Two of these shafts carry the moving end plates of a pneumatic slide and run in 20 mm ball bushings whose centres are 242 mm apart. The plates' inner faces stand 520 mm apart, with 20.01 mm seats 5 mm deep; an M10 x 30 screw passes a 4 mm web at each end and pulls with 20 kN, which it must keep under repeated end shocks. At full reach a shaft carries up to 59 N acting 253 mm beyond the front bushing, and the sag there may be 0.5 mm. Wipers with 19.6 mm lips are threaded over the ends. The yearly need is 600.

Rolling balls need a hard, accurate surface. Shafting is sold induction hardened to 60-64 HRC and ground to h6, so I saw it to 530 mm and work only the ends: 520 mm plus two seats.

The sag is 59 × 253² × 495 / (3 × 210,000 × 7854) = 0.38 mm, within the limit.

The core stays soft enough to tap. The M10 thread starts 10 mm down, behind a 10.5 mm clearance bore. With the web, the screw has 14 mm to stretch, so a little settling costs it less preload. About 16 mm of thread still engage.

A 20 degree taper, 1 mm long, brings each tip to 19.3 mm. It enters the wipers' 19.6 mm lips without cutting them and leads the shaft into its seat.

CAD program (FreeCAD, mm):

```python
"""Guide shaft."""

import math
import FreeCAD as App
import Part
from FreeCAD import Vector

STROKE = 200
EXTENDED = 43  # how far the slide stands out
FRONT, REAR = 1, -1
ENDS = (FRONT, REAR)
STOP_PROUD = {FRONT: 4, REAR: 6}  # how far each stop screw is set out of its cap
BREAK = 0.3
SHAFT_LEAD = 1
LEAD_ANGLE = 20
LEAD_SLOPE = math.tan(math.radians(LEAD_ANGLE))
DRILL_POINT = 140
M10 = (10, 1.5)
CLEAR_M10 = 10.5
BODY_L = 272
CAP_T = 18
SEAT_DEPTH = 5
PAD_PROUD = 1
SHAFT_D = 20  # h6 shafting, sold induction hardened to 60-64 HRC and ground
SHAFT_TAPPED = 29
SHAFT_DRILLED = 33
SHAFT_FREED = 10  # the thread starts this deep, so that the screw has length to stretch and keeps its preload
BODY_END = BODY_L / 2
CAP_END = BODY_END + CAP_T
STOP_X = {way: CAP_END + STOP_PROUD[way] for way in ENDS}
PLATE_X = {FRONT: STOP_X[FRONT] + PAD_PROUD + EXTENDED, REAR: -STOP_X[REAR] - PAD_PROUD - STROKE + EXTENDED}
SPAN = PLATE_X[FRONT] - PLATE_X[REAR]
SHAFT_L = SPAN + 2 * SEAT_DEPTH


def half_section(steps):
    """The section to revolve about z, through (diameter, z) corners."""
    points = [Vector(d / 2, 0, z) for d, z in steps]
    return Part.Face(Part.makePolygon(points + points[:1]))


def tap_drill(thread):
    return round(thread[0] - thread[1], 1)


def point_length(d):
    return d / 2 / math.tan(math.radians(DRILL_POINT / 2))


def mouth(d, lead=BREAK, depth=0):
    """The chamfered start of a hole, as (diameter, depth) steps."""
    return [(d + 2 * lead, depth), (d, depth + lead)]


def drilled(d, depth):
    """The end of a blind hole, with the drill's point."""
    return [(d, depth), (0, depth + point_length(d))]


def tapped(thread, length, depth):
    """A blind thread and the tap drill's hole below it."""
    return [(thread[0], length), (tap_drill(thread), length), *drilled(tap_drill(thread), depth)]


def holes(shape, places, steps):
    """Cuts a stepped hole, given as (diameter, depth) corners, below each place."""
    corners = [(0, steps[0][1]), *steps]
    hole = half_section([(d, -depth) for d, depth in corners]).revolve(Vector(0, 0, 0), Vector(0, 0, 1), 360)
    for place in places:
        shape = shape.cut(hole.transformed(place.toMatrix()))
    return shape


tip = SHAFT_D - 2 * SHAFT_LEAD * LEAD_SLOPE
shaft = half_section([(0, 0), (tip, 0), (SHAFT_D, SHAFT_LEAD), (SHAFT_D, SHAFT_L - SHAFT_LEAD), (tip, SHAFT_L), (0, SHAFT_L)])
shaft = shaft.revolve(Vector(0, 0, 0), Vector(0, 0, 1), 360)
top = App.Placement(Vector(0, 0, SHAFT_L), App.Rotation())
bottom = App.Placement(Vector(0, 0, 0), App.Rotation(Vector(1, 0, 0), 180))
shaft = holes(shaft, [top, bottom], [*mouth(CLEAR_M10), (CLEAR_M10, SHAFT_FREED), (M10[0], SHAFT_FREED + point_length(CLEAR_M10 - M10[0])),
                                     *tapped(M10, SHAFT_TAPPED, SHAFT_DRILLED)])

result = shaft
Part.show(result)
```
